A robot's spring balancer is a barrel with two nested coil springs inside. This part closes the barrel's mouth, takes the springs' push and guides the rod that is drawn out through it. Distances run from the plane of the mouth, outwards positive.

- Barrel: bore 268 mm for the first 14 mm, 272 mm behind that; flange 302 mm square, its corners cut off at 45° to 346 mm across.
- Springs: 254 mm outside with 28 mm wire, and 176 mm outside with 20 mm wire. Both end in the plane of the mouth and must stay centred. Together they push outwards with 8.6 to 27.8 kN.
- Rod: 40 mm, in a bronze bush. The bush's body is 56.06 mm across and 85 mm long; its 70 mm collar, 8 mm thick, rests on the outer face. Its grease port lies 11 mm behind the collar and must be fed from outside.
- The rod's eye comes to within 42 mm of the mouth.
- Air must pass as the rod moves.
- Foundry dust and heat; 3,000 a year.

The plate must hold 27.8 kN, centre two springs and carry a long bush. One ductile iron sand casting does all three, and only the joint face, pilot, bush seat and the outer face under the bush's collar need milling; on a cast skin the collar would let grease out.

The plate is 25 mm thick. With the bush's collar it ends at 33 mm, 9 mm short of the eye. Eight M12 screws sit sunk near the flange's corners, where there is metal outside the bore; each carries 27.8 / 8 = 3.5 kN.

The springs are never slack. If the screws are taken out, at least 8.6 kN throws the plate against the eye, and a bare plate gives no warning of it. So an aluminium label of 80 x 40 mm on the outer face, beside the collar, says that the springs are always loaded, and forbids undoing the screws unless a press holds the plate. It is glued on after painting, with epoxy, which fills the roughness of the cast skin and bears the heat. It lies on the grease hole's side, 60 to 100 mm from the rod's axis, where it covers neither air holes nor screws; at 0.5 mm thick it stands lower than the collar, clear of the eye.

A 6 mm pilot ring enters the barrel, and its inside also centres the outer spring with 2 mm to spare. A 132 mm step does the same inside the inner spring. From it a boss runs on to 45 mm behind the joint face, so that the bush has a 53 mm press seat.

The first 17 mm of the bore are 4 mm wider than the bush. A hole drilled from the side feeds grease into this ring, which leads it to the port wherever the bush is turned. Four 5 mm holes let the barrel breathe.

CAD program (CadQuery, mm):

```python
"""Balancer plate. z runs outwards along the rod; the plane of the barrel's mouth lies at z = 325."""

import cadquery as cq

SLIP = 0.04
LEAD_IN = 0.8
CLEARANCE = 13.5
CAP_HEAD = 18  # ISO 4762

BARREL_BORE = 272
BARREL_MOUTH = 325
PLATE_T = 25
BUSH_D = 56
PLATE_PILOT = (BARREL_BORE - 4 - 4 * SLIP, 6)
BUSH_SEATS = [
    (0, PLATE_T),
    (BUSH_D / 2 + 2 + LEAD_IN, PLATE_T),
    (BUSH_D / 2 + 2, PLATE_T - LEAD_IN),
    (BUSH_D / 2 + 2, PLATE_T - 17),
    (BUSH_D / 2 + LEAD_IN, PLATE_T - 17),
    (BUSH_D / 2, PLATE_T - 17 - LEAD_IN),
    (BUSH_D / 2, PLATE_T - 17 - 53),
    (0, PLATE_T - 17 - 53),
]  # the wider seat leads grease round the bush


def revolved(corners):
    """Revolves corners (r, z) about the rod's axis, with z from the barrel's mouth."""
    return (
        cq.Workplane("XZ", origin=(0, 0, BARREL_MOUTH))
        .polyline(corners)
        .close()
        .revolve(360, (0, 0, 0), (0, 1, 0))
    )


def balancer_plate_casting():
    flange = (
        cq.Workplane("XY", origin=(0, 0, BARREL_MOUTH))
        .rect(302, 302)
        .extrude(PLATE_T)
        .edges("|Z")
        .chamfer(57)
        .edges("|Z")
        .fillet(20)
    )
    r, h = PLATE_PILOT[0] / 2, PLATE_PILOT[1]
    pilot = revolved([(129, 0), (129.5, -h), (r - LEAD_IN, -h), (r, LEAD_IN - h), (r, 0)])  # pilot, and seat of the outer spring
    boss = (
        revolved([(0, 0), (66, 0), (65, -12), (43, -12), (41, -45), (0, -45)])  # seat of the inner spring, boss of the bush
        .edges("%CIRCLE")
        .filter(lambda e: abs(e.radius() - 43) < 0.01)
        .fillet(4)
        .edges("%CIRCLE")
        .filter(lambda e: min(abs(e.radius() - 41), abs(e.radius() - 65)) < 0.01)
        .fillet(3)
    )
    return flange.union(pilot).union(boss)


# Not drawn: the label that warns of the loaded springs, glued to the outer face at x = 60 to 100, y = -40 to 40
casting = balancer_plate_casting()

result = (
    casting.cut(revolved(BUSH_SEATS))
    .copyWorkplane(cq.Workplane("XY", origin=(0, 0, BARREL_MOUTH + PLATE_T)))
    .rarray(2 * 134, 2 * 82, 2, 2)
    .cboreHole(CLEARANCE, CAP_HEAD + 1.5, 13)
    .rarray(2 * 82, 2 * 134, 2, 2)
    .cboreHole(CLEARANCE, CAP_HEAD + 1.5, 13)
    .polarArray(54, 45, 360, 4)
    .hole(5)
    .copyWorkplane(cq.Workplane("YZ", origin=(151, 0, BARREL_MOUTH + 14)))
    .pushPoints([(0, 0)])
    .cboreHole(9, 10, 10, depth=122)
)
```
